Six 608 bearings in each router need something to keep them in their plastic seats, and one shape should do for all: 120 a year. Measured from the bearing's axis, the outer ring is 22 mm across and lies flush with a flat face. A 14 mm shaft collar turns in the middle and must stay free. Two holes for 3.9 mm thread-forming screws wait 15.5 mm to each side and 15.5 mm up. In four of the places the face is 21 mm wide on either side and ends 21 mm up; 10 mm below the axis a ledge juts out. In the fifth, a beam crosses 20 mm above the axis, and an end stop just under it can press the piece against the face. The bearing can push outward with 135 N. In the sixth, two 8 mm rods also stand on the piece, 17 mm to each side, level with the axis; there it lies in a pocket 3 mm deep, with walls 19.7 mm to each side and 6.7 mm below the axis.

Both screws are on one side of the bearing, so the plate works as a cantilever. With the push taken at the axis, the moment at the screws is 135 x 15.5 = 2,090 N mm. The section there is 39 mm wide, less two 4.2 mm holes, and 3 mm thick, which gives about 46 MPa. That is close to what printed plastic breaks at, but easy for 5052 aluminium.

It is a flat outline, so it is laser-cut and tumbled, with no bending.

The 19 mm bore laps 1.5 mm over the outer ring and leaves 2.5 mm round the collar. A closed ring with a useful rim would run into the ledge 10 mm below. I cut the plate off at 6.5 mm, which opens it into a horseshoe. Its sides reach 19.5 mm out, far enough to stand under most of each rod.

The model, in OpenSCAD:

```openscad
// Aluminium horseshoe that keeps a bearing in its seat against the screw's thrust.

$fn = 96;

MOTOR_PITCH = 31;
BEARING_CLEAR = 19;  // the cap's bore: it touches the outer ring only

// bearing cap
CAP_T = 3;
CAP_RIM = 4;
CAP_DROP = 6.5;
CAP_HOLE = 4.2;
CAP_REACH = MOTOR_PITCH / 2 + CAP_RIM;

module rounded_rectangle(size, r) {
    offset(r = r)
        square([size.x - 2 * r, size.y - 2 * r], center = true);
}

module bearing_cap() {
    linear_extrude(height = CAP_T)
        difference() {
            translate([0, (CAP_REACH - CAP_DROP) / 2])
                rounded_rectangle([2 * CAP_REACH, CAP_REACH + CAP_DROP], CAP_RIM);
            circle(d = BEARING_CLEAR);
            for (u = [-1, 1])
                translate([u * MOTOR_PITCH / 2, MOTOR_PITCH / 2])
                    circle(d = CAP_HOLE);
        }
}

bearing_cap();
```
